- Side member of a small classroom rover's frame; one on the left, one on the right.
- Datum: middle of its length, y forward or back; heights from its middle.
- Ends: butt against cross members at y = ±96, each held by two M4 screws 8 mm apart in height.
- Inner side: three cross beams at y = -80, -48 and 16, one M4 each, 4 mm above the middle. Upright posts at y = 0 (right rail only), 48 and 80, two M4 each, at 4 mm above and below.
- Top: motor brackets at y = ±68, two M4 each, 8 mm apart along the rail. On the right rail only, a battery shelf at y = -24 and 40, one M4 each.
- Spare positions follow an 8 mm grid with holes 16 mm apart.
- Load: 8 N up from each front wheel, 59 mm outboard; 19 N total weight on two rails.
- Dry indoor use; 2,000 a year.

The loads are small: one wheel twists the rail by 8 × 59 = 470 N mm, about 2 MPa in a solid 16 x 8 mm bar. The screws set the section. Two rows 8 mm apart need 16 mm of height, and 8 mm of width suits the grid.

I extrude it in 6063 with a 3.3 mm port along each row. Sawn to 192 mm, each end then needs only two M4 threads, 10 mm deep. The last sideways holes stand 16 mm from the ends, so they miss the threads.

Sideways and vertical 4.2 mm holes alternate 8 mm apart. At ±64 mm the sideways pair is left out, because the bracket screws pass down at 64 and 72 mm. The whole pattern is symmetrical about the middle, so the same rail fits left or right, either way round. After drilling it is anodised.

The part in CadQuery (millimetres):

```python
"""Rail. Here x runs along it from one end (the brief's y = -96), y is up from its middle height, and z points sideways."""

import cadquery as cq

GRID = 8
BEAM_HOLE, BEAM_EDGE = 4.2, 0.5
PORT_D, END_THREAD, END_DEPTH = 3.3, 4, 10  # screw ports along each beam, tapped M4 at the ends
BEAM_HOLLOW = (2.2, 5.6, 0.6)  # between the ports of a two-row beam
RAIL_L = 192
AXLE_Y = 68


def about_middle(length, *offsets):
    return sorted({length / 2 + way * o for o in offsets for way in (-1, 1)})


FACE_HOLES = about_middle(RAIL_L, 0, 16, 32, 48, 80)
EDGE_HOLES = about_middle(RAIL_L, 8, 24, 40, 56, AXLE_Y - GRID / 2, AXLE_Y + GRID / 2)
ROWS = (-GRID / 2, GRID / 2)


def rounded_bar(width, height, radius):
    return cq.Workplane("YZ").rect(width, height).extrude(RAIL_L).edges("|X").fillet(radius)


def make_rail():
    ports = [(y, 0) for y in ROWS]
    rail = rounded_bar(len(ROWS) * GRID, GRID, BEAM_EDGE)
    rail = rail.cut(rounded_bar(*BEAM_HOLLOW))
    rail = rail.cut(cq.Workplane("YZ").pushPoints(ports).circle(PORT_D / 2).extrude(RAIL_L))

    face_holes = (
        cq.Workplane("XY")
        .pushPoints([(x, y) for x in FACE_HOLES for y in ROWS])
        .circle(BEAM_HOLE / 2)
        .extrude(GRID, both=True)
    )
    edge_holes = (
        cq.Workplane("XZ")
        .pushPoints([(x, 0) for x in EDGE_HOLES])
        .circle(BEAM_HOLE / 2)
        .extrude(1.5 * GRID, both=True)
    )
    rail = rail.cut(face_holes).cut(edge_holes)

    for start in (0, RAIL_L - END_DEPTH):
        rail = rail.cut(
            cq.Workplane("YZ", origin=(start, 0, 0))
            .pushPoints(ports)
            .circle(END_THREAD / 2)
            .extrude(END_DEPTH)
        )
    return rail


result = make_rail()
```
